A 19 kg robot arm with a 10 kg load stands on this plate. The plate stays on the customer's table when the arm is lifted off, and the arm must come back to the same place.

Datum: the arm's vertical axis.
- Table: four M8 threads on a Ø84 circle at 45°, 135°, 225° and 315°; two Ø6 pins on that circle at 0° and 180°.
- Arm's foot: Ø152, flat, with a Ø112 bore. Four M6 screws on a Ø136 circle at 45°, 135°, 225° and 315° reach 8 mm below its face. On the same circle, at 90° and 270°, it has holes for Ø6 × 14 pins and takes 8 mm of each.
- Wiring hangs to 1 mm above the foot's face, within Ø92.

Load: 200 Nm of tipping in any direction, and 200 Nm of twist. Indoors, wiped damp. 150 a year.

The plate has to take two bolt patterns and repeat the arm's position. It is a disc, so I turn it from 6061-T6, drill it and anodise it black.

It has the foot's Ø152 and is 10 mm thick, which gives the M6 screws their full 8 mm of thread. Tipping pulls each with at most 200 / (2 × 0.068) = 1.5 kN. The table bolts sit closer in and see 200 / (2 × 0.042) = 2.4 kN, light work for M8. Their heads lie within the wiring's reach, so they are countersunk, Ø18.

A raised ring, Ø111.9 and 2 mm high, centres the foot. Two blind holes, 0.02 mm under size and 6 mm deep, grip the pins that set the angle; the pins stay in the plate when the arm comes off. The screws are evenly spaced, so with the pins opposite each other the foot would also go on turned by 180°, and the arm would then run its program toward the wrong side. So the pins stand at 90° and 260°: turned by 180°, the foot's holes miss them by 12 mm along the circle, and it seats one way only. I ask the foot's designer to move its pin hole at 270° to 260° too, and this must be settled before the plate is made: with its hole at 270° the foot does not go on at all. The table's pins get plain Ø6 through holes. A Ø60 recess, 5 mm deep, lies in the middle of the top.

The part in FreeCAD (millimetres):

```python
"""Base plate."""

import math
import FreeCAD as App
import Part
from FreeCAD import Vector

PLATE_T = 10                       # black base plate
DOWEL_GRIP = 0.02
LEAD_IN = 0.4
CLEAR = {2: 2.4, 2.5: 2.9, 3: 3.4, 4: 4.5, 5: 5.5, 6: 6.6, 8: 9}


def circle(pcd, angles):
    return [(pcd / 2 * math.cos(math.radians(a)), pcd / 2 * math.sin(math.radians(a))) for a in angles]


def spaced(count, first):
    return [first + k * 360 / count for k in range(count)]


FOOT_D = 152
FOOT_BORE, FOOT_PILOT = 112, 2
FOOT_HOLES = circle(136, spaced(4, 45))
TABLE_HOLES, TABLE_SINK = circle(84, spaced(4, 45)), 18   # for M8 countersunk bolts
FOOT_DOWELS, FOOT_DOWEL, FOOT_DOWEL_IN = circle(136, (90, 260)), (6, 14), 6   # they bring the arm back to its place on the plate; not opposite, so that it goes on one way only
TABLE_DOWELS = circle(84, (0, 180))   # and these holes the plate to its place on the table
PLATE_RECESS = (60, 5)


def broken(points):
    """A profile of (r, z) points; a third number chamfers that corner."""
    out = []
    for k, p in enumerate(points):
        if len(p) == 2:
            out.append(p)
            continue
        for q in (points[k - 1], points[(k + 1) % len(points)]):
            f = p[2] / math.dist(p[:2], q[:2])
            out.append((p[0] + (q[0] - p[0]) * f, p[1] + (q[1] - p[1]) * f))
    return out


def turned(points):
    """The solid that a profile of (r, z) points sweeps around the z axis."""
    points = broken(points)
    wire = Part.makePolygon([Vector(r, 0, z) for r, z in points + points[:1]])
    solid = Part.Face(wire).revolve(Vector(0, 0, 0), Vector(0, 0, 1), 360)
    if solid.Volume < 0:
        solid.reverse()
    return solid


def at(points, z, shape):
    """Copies of a shape at the given x and y, at height z."""
    return [shape.translated(Vector(x, y, z)) for x, y in points]


def drilled(d, depth):
    """A hole from the origin along -z that ends in a drill's point."""
    return turned([(0, 0), (d / 2, 0), (d / 2, -depth), (0, -depth - 0.3 * d)])


def sunk(size, sink_d, depth):
    """A clearance hole with a countersink of 90 degrees."""
    r = CLEAR[size] / 2
    return turned([(0, 0), (sink_d / 2, 0), (r, r - sink_d / 2), (r, -depth), (0, -depth)])


def base_plate_profile():
    r, pilot, recess, floor = FOOT_D / 2, FOOT_BORE / 2 - 0.05, PLATE_RECESS[0] / 2, PLATE_RECESS[1]
    return [(0, 0), (r, 0, 0.5), (r, PLATE_T, 0.5), (pilot, PLATE_T), (pilot, PLATE_T + FOOT_PILOT, LEAD_IN), (pilot - 2, PLATE_T + FOOT_PILOT), (pilot - 2, PLATE_T),
            (recess, PLATE_T, 0.5), (recess, floor), (0, floor)]


plate = turned(base_plate_profile())
holes = at(FOOT_HOLES, -1, Part.makeCylinder(3, PLATE_T + 2))
holes += at(TABLE_HOLES, PLATE_T, sunk(8, TABLE_SINK, PLATE_T))
holes += at(FOOT_DOWELS, PLATE_T, drilled(FOOT_DOWEL[0] - DOWEL_GRIP, FOOT_DOWEL_IN))
holes += at(TABLE_DOWELS, -1, Part.makeCylinder(FOOT_DOWEL[0] / 2, PLATE_T + 2))

result = plate.cut(holes)
Part.show(result)
```
